Outer half of a toy cat's right front leg: a hollow, rigid leg with a bent elbow and a hood over a wheel. 100,000 a year.

Datum: shoulder pivot, x to the wheel's axle, y forward, z outward from the tyre's middle, mm.

The inner half meets it at z −4.5 up to x 20, climbing to z 0 at x 60 and level beyond. Its 2.2 x 6.5 screws come from the inner side at (−15, −6), (27, −11), (83, −16.5) and (100.5, 26.3). Sockets there, 0.8 deep, take posts 4.8 across at the first three, to z −6, −5.2 and −3.

The axle is at x 114.5. The wheel is a half ball of radius 24 with a tyre of radius 25.3, 5.4 wide; it must show and touch the floor. A glued cap, 15.76 across and 1.8 thick, marks the elbow at (47, −17), its slot for a 6 x 2.2 bar at 50°.

A motor lead runs inside. Children wrench the paw with 10 N.

A 10 N wrench at the paw bends and twists the leg, which must not open the seam. Three posts reach 1.5 to 3 mm past the seam, the last 0.8 mm of it in the inner half's sockets, so they locate the shells and take the shear, and the screws only clamp. A fourth screw at the toe holds the hood's front.

The shell is moulded in ABS with 2 mm walls, 2.6 mm round the hood and 1.6 mm at its flat, and pulled outward. The hollow leg leaves the motor lead its way.

The hood is a ball of radius 29 outside and 26.4 inside, so the tyre runs 1.1 mm clear. It is cut flat at z 17.5, where the wheel's dome shows through a round opening. Below, it opens for the floor; those lips lean 3.5° in front and 3.3° behind, so the mould's halves can shut on each other there.

The elbow cap sits 1.6 mm deep in a raised ring, over a bar that sets its angle. Raised cuffs and 0.8 mm grooves give the joint its mechanical look.

The part in build123d (millimetres):

```python
"""Right front leg outer."""

import math
from bisect import bisect
from collections import namedtuple
from functools import cache
from itertools import accumulate
from build123d import *

ARM_L = 114.5
WALL = 2.0
THIN = 1.6
GROOVE = 0.8
DRAFT, TAPER = 0.75, 0.6  # of walls; of bores and seats
LEDGE = 45  # the lower edge of a groove or recess in a steep flank leans out from the pull
Screw = namedtuple("Screw", "d length head high pilot clear boss well")
SMALL = Screw(2.2, 6.5, 4.2, 1.83, 1.75, 2.5, 4.8, 4.7)
Leg = namedtuple("Leg", "length rows seam cap bar hood notch screws grooves vents inner_grooves plates cuffs")
SHANK_GROOVE = (((59.5, -21.5), (71, -22.5, 30), (83, -27)), 2.4)
ARM = Leg(ARM_L,
          rows=((-24.5, 0, 0, 0, 2.2, 0), (-22, -12, 12, 7, 2.2, 11), (-12, -21.5, 20, 13, 2.3, 18), (0, -25, 22, 15.5, 2.4, 20), (14, -27, 17.5, 16, 2.5, 18),
                (28, -28.5, 8.5, 15, 2.6, 11),
                (40, -30, 0, 13.2, 2.8, 8.8), (52, -31, -4.5, 11.8, 3, 9.8), (66, -32, -7, 11, 3, 10.5), (80, -29.5, -6.5, 11, 3, 10.5), (97, -22.5, -2, 11, 3, 10.5)),
          seam=(4.5, 20, 60), cap=(47, -17), bar=50, hood=(-7, 2, 3), notch=212, screws=((-15, -6), (27, -11), (83, -16.5)),
          grooves=((((-26, -1.5), (-15, 0, 14), (-1, 13.5), (7.5, 11.5), (10, 25)), 3.4), (((8.5, 8), (9.5, -6, 20), (19, -18), (18, -31)), 1.2),
                   SHANK_GROOVE),
          vents=((((22, 10.4), (26, 7.9)), 1.5), (((20.6, 8.1), (24.6, 5.6)), 1.5),
                 (((-11, -13), (-15.5, -16.5)), 1.6), (((-7.5, -16), (-12, -19.3)), 1.6), (((-4, -19), (-8, -21.7)), 1.6)),
          inner_grooves=(SHANK_GROOVE,),
          plates=(),
          cuffs=(((36.5, 8), (41.5, 8), (42.5, -12), (37.5, -12)), ((47.5, 4), (55, 4), (52.5, -12), (47.5, -12)), ((32, -14), (42, -14), (42.5, -36), (34, -36)),
                 ((48.5, -24), (56, -24), (57, -36), (48.5, -36))))
CAP_D, CAP_RING, CAP_TOP, CAP_H, CAP_BAR = 16, 21, 12.5, 1.6, (6, 2.2)
PAW_R = 24
HOOD_R, HOOD_ROOM, HOOD_FLAT, HOOD_EYE = 29, 26.4, 17.5, (36.2, 34.4)
SHUT_OFF = 3.5  # lean of the hood's lip, along which the mould's halves shut on each other
TOE_R, TOE_BACK, TOE_SEAT = 29.8, 7, -2


def cos(a):
    return math.cos(math.radians(a))


def tan(a):
    return math.tan(math.radians(a))


def arch(x, y0, y1, n, foot, top, slope):
    """Half a section across X: it stands on z = foot from y0 to y1 and reaches top. n: 2 an ellipse, 3 full. slope is its draft."""
    y, half, high = (y0 + y1) / 2, (y1 - y0) / 2, top - foot
    lean, turns = min(slope * abs(high), 0.6 * half), [k * math.pi / 200 for k in range(201)]
    rise = [abs(math.sin(t)) ** (2 / n) if 0 < k < 200 else 0 for k, t in enumerate(turns)]
    fine = [Vector(x, y + (half - lean * r) * math.copysign(abs(math.cos(t)) ** (2 / n), math.cos(t)), foot + high * r) for t, r in zip(turns, rise)]
    run = [0, *accumulate((b - a).length for a, b in zip(fine, fine[1:]))]
    spots = [(bisect(run, s := run[-1] * k / 12) - 1, s) for k in range(1, 12)]
    points = [fine[0], *(fine[i] + (fine[i + 1] - fine[i]) * ((s - run[i]) / (run[i + 1] - run[i])) for i, s in spots), fine[-1]]
    ways = [Vector(0, -lean, way * high).normalized() * (run[-1] / 12) for way in (1, -1)]
    return Wire([Edge.make_spline(points, ways, parameters=list(range(13)), scale=False), Edge.make_line(points[-1], points[0])])


def stride(a, b):
    return math.hypot(b[0] - a[0], max(abs(v - u) for u, v in zip(a[1:4], b[1:4])))


def between(rows, column, s):
    """The row at which column has the value s."""
    i = min(max(bisect(column, s), 1), len(rows) - 1)
    return [u + (v - u) * (s - column[i - 1]) / (column[i] - column[i - 1]) for u, v in zip(rows[i - 1], rows[i])]


@cache
def flowing(rows, wall=0.0):
    """Many rows (x, y0, y1, height, n) on smooth curves through the given ones, or wall inside them. A row without height is a round end."""
    if wall:
        outer, inner = flowing(rows), []
        xs, most, least = [r[0] for r in outer], *((max, min) if wall > 0 else (min, max))
        first, last = rows[0][0] + wall * (not rows[0][3]), rows[-1][0] - wall * (not rows[-1][3])
        for k in range(301):
            x = first + (last - first) * (1 - cos(0.6 * k)) / 2
            lo, hi = max(x - abs(wall), xs[0]), min(x + abs(wall), xs[-1])
            near = [between(outer, xs, lo + (hi - lo) * (1 - cos(4.5 * j)) / 2) for j in range(41)]
            ball = [(r, math.copysign(math.sqrt(max(wall ** 2 - (r[0] - x) ** 2, 0)), wall)) for r in near]
            inner.append([x, most(r[1] + b for r, b in ball), least(r[2] - b for r, b in ball), least(r[3] - b for r, b in ball), near[20][4]])
        return inner
    steps = [stride(a, b) for a, b in zip(rows, rows[1:])]
    rates = [[(v - u) / h for u, v in zip(a, b)] for a, b, h in zip(rows, rows[1:], steps)]
    ends = [rate if row[3] else [0, *(1.1 * r for r in rate[1:])] for row, rate in ((rows[0], rates[0]), (rows[-1], rates[-1]))]
    slopes = [ends[0], *([(p * k + q * h) / (h + k) for p, q in zip(a, b)] for a, b, h, k in zip(rates, rates[1:], steps, steps[1:])), ends[1]]
    return [[(1 + 2 * t) * (1 - t) ** 2 * a + t * (1 - t) ** 2 * h * p + t * t * (3 - 2 * t) * b + t * t * (t - 1) * h * q
             for a, b, p, q in zip(rows[k], rows[k + 1], slopes[k], slopes[k + 1])]
            for k, h in enumerate(steps) for t in (i / 30 for i in range(30))] + [list(rows[-1])]


def seam_z(seam, x):
    """A leg's seam lies lower at the pivot and climbs to z = 0 along the leg."""
    return -seam[0] * min(max((seam[2] - x) / (seam[2] - seam[1]), 0), 1) if seam else 0


@cache
def hull(rows, wall=0.0, side=1, seam=None):
    """A smooth half body along X on one side of the seam, which it passes a little. With wall: what lies so far inside it (outside, if negative)."""
    fine = [r for r in flowing(rows, wall) if r[3] > 1.5 and r[2] - r[1] > 3]
    run = [0, *accumulate(stride(a, b) for a, b in zip(fine, fine[1:]))]
    count = min(max(round(run[-1] / 7), 14), 30)
    cuts = [between(fine, run, run[-1] * k / (count - 1)) for k in range(count)]
    near = [(cuts[max(k - 1, 0)], cuts[min(k + 1, count - 1)]) for k in range(count)]
    steep = [min(math.hypot(1, max(abs(b[1] - a[1]), abs(b[2] - a[2])) / (b[0] - a[0])), 4) for a, b in near]
    return Solid.make_loft([arch(x, y0, y1, n, seam_z(seam, x) - side * (0.7 + 0.15 * wall), seam_z(seam, x) + side * high, tan(1.5) * s)
                            for (x, y0, y1, high, n), s in zip(cuts, steep)])


def roof(rows, at, wall=WALL, side=1, seam=None):
    """The height of a shell's inside over a place."""
    fine = flowing(rows, wall)
    x, y0, y1, high, n = between(fine, [r[0] for r in fine], at[0])
    return seam_z(seam, x) + side * high * max(1 - abs((2 * at[1] - y0 - y1) / (y1 - y0)) ** n, 0) ** (1 / n)


def outline(points, grow=0.0, z=0.0):
    """A closed wire through corners (x, y) or (x, y, radius), grown all round."""
    corners = [(Vector(p[0], p[1], z), p[2] if len(p) > 2 else 0) for p in points]
    if sum(a.cross(b).Z for (a, _), (b, _) in zip(corners, corners[1:] + corners[:1])) < 0:
        corners.reverse()
    runs = []
    for (a, before), (b, r), (c, after) in zip(corners[-1:] + corners[:-1], corners, corners[1:] + corners[:1]):
        u, v = (b - a).normalized(), (c - b).normalized()
        m, n, turn = Vector(u.Y, -u.X), Vector(v.Y, -v.X), math.atan2(u.cross(v).Z, u.dot(v))
        reach = min(r * abs(math.tan(turn / 2)), (b - a).length * (0.48 if before else 0.9), (c - b).length * (0.48 if after else 0.9))
        r = reach / math.tan(turn / 2) if reach else 0
        runs.append((b - u * reach + m * grow, b - u * reach - m * r + (m + n).normalized() * (r + grow),
                     b + v * reach + n * grow) if reach else (b + (m + n) * (grow / (1 + m.dot(n))),))
    edges = []
    for this, following in zip(runs, runs[1:] + runs[:1]):
        if len(this) > 1:
            edges.append(Edge.make_three_point_arc(*this))
        edges.append(Edge.make_line(this[-1], following[0]))
    return Wire(edges)


def prism(points, z0, z1, draft=0.0, grow=0.0):
    """The outline at z0, carried to z1; it widens on the way by draft, or narrows if that is negative."""
    if not draft:
        return Solid.extrude(Face(outline(points, grow, z0)), (0, 0, z1 - z0))
    return Solid.make_loft([outline(points, grow, z0), outline(points, grow + abs(z1 - z0) * tan(draft), z1)], ruled=True)


def box(x0, y0, x1, y1, r=0):
    return (x0, y0, r), (x1, y0, r), (x1, y1, r), (x0, y1, r)


def band(line, width):
    """The outline of a strip along a line of corners."""
    sides = ([], [])
    for k, p in enumerate(line):
        a, b, c = (Vector(*q[:2]) for q in (line[max(k - 1, 0)], p, line[min(k + 1, len(line) - 1)]))
        u, v = ((b - a) if k else (c - b)).normalized(), ((c - b) if k < len(line) - 1 else (b - a)).normalized()
        for side, way in zip(sides, (1, -1)):
            q = b + Vector(u.Y + v.Y, -u.X - v.X) * (way * width / 2 / (1 + u.dot(v)))
            side.append((q.X, q.Y, p[2] + math.copysign(width / 2, way * u.cross(v).Z) if len(p) > 2 else 0))
    return (*sides[0], *sides[1][::-1])


def sills(body, points, side, grow=-0.1):
    """Fill the crevice behind the lower wall of a groove or recess with this outline, where that wall would stand on a steep flank as a feather edge."""
    pull, runs = Vector(0, 0, side), []

    def rim(edge, t):
        """The skin over a place on the outline, the way out of the outline there, and how steeply the skin falls that way."""
        at, normal = max(body.find_intersection_points(Axis(edge @ t, pull)), key=lambda hit: hit[0].dot(pull), default=(None, pull))
        out = (edge % t).cross(Vector(0, 0, 1))
        return at, out, out.dot(normal)

    def section(at, out, past):
        at, ramp = at + Vector(0, 0, 1).cross(out) * past, out + pull / tan(LEDGE)
        low, high = at - ramp * GROOVE, at + ramp * GROOVE
        return Wire.make_polygon([low, high, Vector(high.X, high.Y, -side * 13), Vector(low.X, low.Y, -side * 13)])

    for edge in outline(points, grow).edges():
        if rim(edge, 0.5)[2] > cos(LEDGE - 5):
            if runs and (runs[-1][-1] @ 1 - edge @ 0).length + (runs[-1][-1] % 1 - edge % 0).length < 0.01:
                runs[-1].append(edge)
            else:
                runs.append([edge])
    paths = [(path := Wire(run), 2 + int(path.length / 3)) for run in runs]
    return [Solid.make_loft([section(*rim(path, k / count)[:2], 0.4 * (2 * k / count - 1)) for k in range(count + 1)]) for path, count in paths]


def turned(profile, at=(0, 0)):
    """A solid of revolution from corners (r, z) or (r, z, radius)."""
    return Pos(*at) * Solid.revolve(Face(Plane.XZ * outline(profile)), 360, Axis.Z)


def cone(at, z0, z1, d, draft=DRAFT):
    """d across at z0, and wider by draft toward z1."""
    return turned(((0, z0), (d / 2, z0), (d / 2 + abs(z1 - z0) * tan(draft), z1), (0, z1)), at)


def ball(r, at=(0, 0, 0)):
    return Pos(*at) * Solid.make_sphere(r)


def pilot(at, z0, z1, screw):
    """The hole in which a screw cuts its thread, with a lead-in."""
    r, way = screw.pilot / 2, math.copysign(1, z1 - z0)
    return turned(((0, z0), (r + 0.3, z0), (r, z0 + 0.3 * way), (r - abs(z1 - z0) * tan(TAPER), z1), (0, z1)), at)


def past_seam(side, seam=None):
    """All that lies on that side of the seam."""
    line = ((-200, -seam[0]), (seam[1], -seam[0]), (seam[2], 0), (200, 0)) if seam else ((-200, 0), (200, 0))
    return Plane.XZ * prism((*line, (200, side * 150), (-200, side * 150)), -150, 150)


CUT, KEEP = Mode.SUBTRACT, Mode.INTERSECT


def leg_hull(leg, side, wall=0.0):
    rows = tuple((x, y0, y1, *((high, n) if side > 0 else (deep, 3))) for x, y0, y1, high, n, deep in leg.rows)
    return hull(rows, wall, side, leg.seam)


def toe(leg):
    back = TOE_BACK - leg.hood[0]
    return leg.length - back, math.sqrt(TOE_R ** 2 - back ** 2)


def hood_ball(leg, side, r, flat):
    return ball(r, (leg.length, 0, 0)) & prism(box(leg.length - 40, -40, leg.length + 40, 40), -side, side * flat)


def hood_opening(leg, side):
    """Where the wheel comes out of the hood."""
    front, low, high = (leg.length + x for x in leg.hood)
    lean = (HOOD_FLAT + 2) * tan(SHUT_OFF)
    edge = lambda lip, rear, far, z: outline(((lip, far), (lip, 0), (rear, 0), (rear, -far), (leg.length + far, -far), (leg.length + far, far)), z=side * z)
    return Solid.make_loft([edge(front, low - (high - low) / HOOD_FLAT, 40, -1), edge(front + lean, high + (high - low) / HOOD_FLAT, 40 - lean, HOOD_FLAT + 1)], ruled=True)


def leg_joints(leg):
    """Place and height at which the two shells' screw posts meet."""
    return [(at, seam_z(leg.seam, at[0]) - (1.5 if at[0] < 40 else 3)) for at in leg.screws]


def leg_skin(leg, side):
    """The solid half of a leg with its hood: side 1 is the outer half."""
    patches, grooves, vents = ((*leg.cuffs, *leg.plates), leg.grooves, leg.vents) if side > 0 else (leg.cuffs, leg.inner_grooves, ())
    with BuildPart() as skin:
        add(leg_hull(leg, side))
        if patches:
            with BuildPart():
                add([prism(patch, -side * 10, side * 30, -0.6) for patch in patches])
                add(leg_hull(leg, side, -1.2 if leg.cuffs else -0.8), mode=KEEP)
        if grooves:
            with BuildPart(mode=CUT):
                add([prism(band(line, width), -side * 12, side * 30, 0.6, -0.2) for line, width in (*grooves, *vents)])
                add(leg_hull(leg, side, GROOVE), mode=CUT)
                for line, width in vents:
                    add(sills(leg_hull(leg, side), band(line, width), side, -0.15), mode=CUT)
        add([hood_ball(leg, side, HOOD_R, HOOD_FLAT), cone(leg.cap, side * CAP_TOP, -side * 3, CAP_RING, 2)])
        add([cone(toe(leg), 6.5 if side > 0 else TOE_SEAT, -side, 5.2),
             hood_ball(leg, side, HOOD_R + 0.5, 9) & prism(box(toe(leg)[0] - 7, 0, leg.length + 8, 40), -side * 2, side * 10, -1.5)])
        add([past_seam(-side, leg.seam), hood_opening(leg, side)], mode=CUT)
        with BuildPart(mode=CUT):  # the cap's seat, with the bar that shows through it
            add(cone(leg.cap, side * (CAP_TOP - CAP_H), side * 15, CAP_D, 0))
            add(Pos(*leg.cap) * Rot(0, 0, leg.bar) * prism(cap_bar(), side * 9, side * CAP_TOP), mode=CUT)
    return skin.part


def outer_shell(leg):
    with BuildPart() as room:
        add(leg_hull(leg, 1, WALL))
        add(hood_ball(leg, 1, HOOD_ROOM, HOOD_FLAT - THIN))
        add([cone(at, z, 30, SMALL.boss) for at, z in leg_joints(leg)], mode=CUT)
    with BuildPart() as shell:
        add(leg_skin(leg, 1))
        add(room.part, mode=CUT)
        add(ball(PAW_R + 0.7, (leg.length, 0, 0)), mode=CUT)
        add(cone((leg.length, 0), 0, 20, HOOD_EYE[0], 0), mode=CUT)
        add([cone(at, z, seam_z(leg.seam, at[0]) + 1, SMALL.boss) for at, z in leg_joints(leg)])
        add([*(pilot(at, z, leg_roof(leg, at) - 0.5, SMALL) for at, z in leg_joints(leg)), pilot(toe(leg), 0, 5.2, SMALL)], mode=CUT)
    return shell.part


def leg_roof(leg, at):
    return roof(tuple(row[:5] for row in leg.rows), at, seam=leg.seam)


def cap_bar():
    return box(-CAP_BAR[0] / 2, -CAP_BAR[1] / 2, CAP_BAR[0] / 2, CAP_BAR[1] / 2)


@cache
def make_arm_outer_right():
    return outer_shell(ARM)


result = make_arm_outer_right()
```
